This panel closes the bow of a small amphibious vehicle's welded aluminium tub and forms the recess in which a winch stands. Take the corner where the recess's back wall meets its floor as datum. The tub's side walls are 780 mm apart inside. The bottom plate's upper edge ends 128 mm ahead of the datum and 7 mm below it. A body shell closes in front, with an opening 738 mm wide and 336 mm high above the floor.

The winch has four M8 bolts, 62 mm either side of the middle, 25 and 97 mm ahead of the back wall. It pulls forward with 15 kN, and a backing plate lies under the floor. Two M20 cable glands go through the back wall 58 mm up, 92 and 126 mm to the right of the middle. It meets spray and mud. We need 25 a year.

Back wall, winch shelf and front lip are one folded sheet, so no weld runs along the corner that the winch pulls on. It is laser-cut from 5 mm 5052 aluminium, which welds to the tub. At 15 kN each M8 bolt bears on the shelf with 3,750/(8 × 5) = 94 MPa, even without the backing plate's help.

The wall and shelf are 780 wide and meet both tub sides. The wall rises 338, just past the top of the shell's opening. The shelf runs 137 forward, beyond the bottom plate's edge, and the lip turns down 30 to cover that edge and stiffen the shelf. The lip is 734 wide, and its lower corners are rounded by 10. Bends have an inner radius of 8. The rear bolt holes lie close to a bend, and folding would pull them oval, so the 9 mm bolt holes and the 20 mm gland holes are drilled afterwards.

The model, in FreeCAD:

```python
"""Bow panel. The recess's back wall, its shelf and the lip. The brief's datum lies at y = -1060, z = 854; ahead is -y, up is z, and the driver's right is -x. The stern's has a flange for the gasket, the service opening, and holes for stop button and outlets"""

from math import cos, radians, sin

import FreeCAD as App
import Part
from FreeCAD import Vector

BOW = -1
PLATE, PLATE_R = 5, 8  # tub
EDGE_BREAK = 0.3  # on cut edges that a hand meets; edges that are welded stay square
BELT = 854
TUB_X = 395
TUB_IN = TUB_X - PLATE
RECESS_X, RECESS_Y, RECESS_TOP, LIP_H, LIP_Y, LIP_R = 369, 1060, 1190, 30, 1197, 10
WINCH_FEET = [(x, y) for x in (-62, 62) for y in (-1157, -1085)]  # 72 x 124
WINCH_GLANDS = [(-126, 912), (-92, 912)]


def line(x, *points):
    """The edges of an open line through points (y, z) on the plane at x."""
    return [Part.LineSegment(Vector(x, *a), Vector(x, *b)).toShape() for a, b in zip(points, points[1:])]


def arc(x, y, z, radius, start, stop):
    """An arc about (y, z) on the plane at x; its angles run from +y towards +z."""
    angles = [radians(a) for a in (start, (start + stop) / 2, stop)]
    return Part.Arc(*[Vector(x, y + radius * cos(a), z + radius * sin(a)) for a in angles]).toShape()


def strip(edges, width):
    """A strip of the given width in x, from the edges of its side view."""
    return Part.Face(Part.Wire(edges)).extrude(Vector(width, 0, 0))


lip_x, wall_y, lip_y = RECESS_X - 2, BOW * RECESS_Y, BOW * LIP_Y
top_z, lip_z = RECESS_TOP + 2, BELT - LIP_H
outer_r = PLATE_R + PLATE

# wall and shelf, with the bend between them
root_y, root_z = wall_y - PLATE_R, BELT + PLATE_R
shelf_y = lip_y + outer_r
x = -TUB_IN
wall = strip(
    [
        *line(x, (wall_y, top_z), (wall_y, root_z)),
        arc(x, root_y, root_z, PLATE_R, 0, -90),
        *line(x, (root_y, BELT), (shelf_y, BELT), (shelf_y, BELT - PLATE), (root_y, BELT - PLATE)),
        arc(x, root_y, root_z, outer_r, -90, 0),
        *line(x, (wall_y + PLATE, root_z), (wall_y + PLATE, top_z), (wall_y, top_z)),
    ],
    2 * TUB_IN,
)

# lip and its bend, narrower than the shelf
bend_z = BELT - outer_r
x = -lip_x
lip = strip(
    [
        arc(x, shelf_y, bend_z, outer_r, 90, 180),
        *line(x, (lip_y, bend_z), (lip_y, lip_z), (lip_y + PLATE, lip_z), (lip_y + PLATE, bend_z)),
        arc(x, shelf_y, bend_z, PLATE_R, 180, 90),
        *line(x, (shelf_y, BELT - PLATE), (shelf_y, BELT)),
    ],
    2 * lip_x,
)
plate = wall.fuse(lip).removeSplitter()

# the lip's lower corners
corners = [e for e in plate.Edges if abs(e.CenterOfMass.z - lip_z) < 0.01 and abs(abs(e.CenterOfMass.x) - lip_x) < 0.01]
plate = plate.makeFillet(LIP_R, corners)

# the chamfer runs on round the corners and up the lip's sides
rim = [e for e in plate.Edges if abs(e.CenterOfMass.z - lip_z) < 0.01 and abs(e.CenterOfMass.x) < 0.01]
plate = plate.makeChamfer(EDGE_BREAK, rim)

holes = [Part.makeCylinder(9 / 2, PLATE + 2, Vector(x, y, BELT - PLATE - 1)) for x, y in WINCH_FEET]
holes += [Part.makeCylinder(20 / 2, PLATE + 2, Vector(x, wall_y - 1, z), Vector(0, 1, 0)) for x, z in WINCH_GLANDS]

result = plate.cut(holes)
Part.show(result)
```
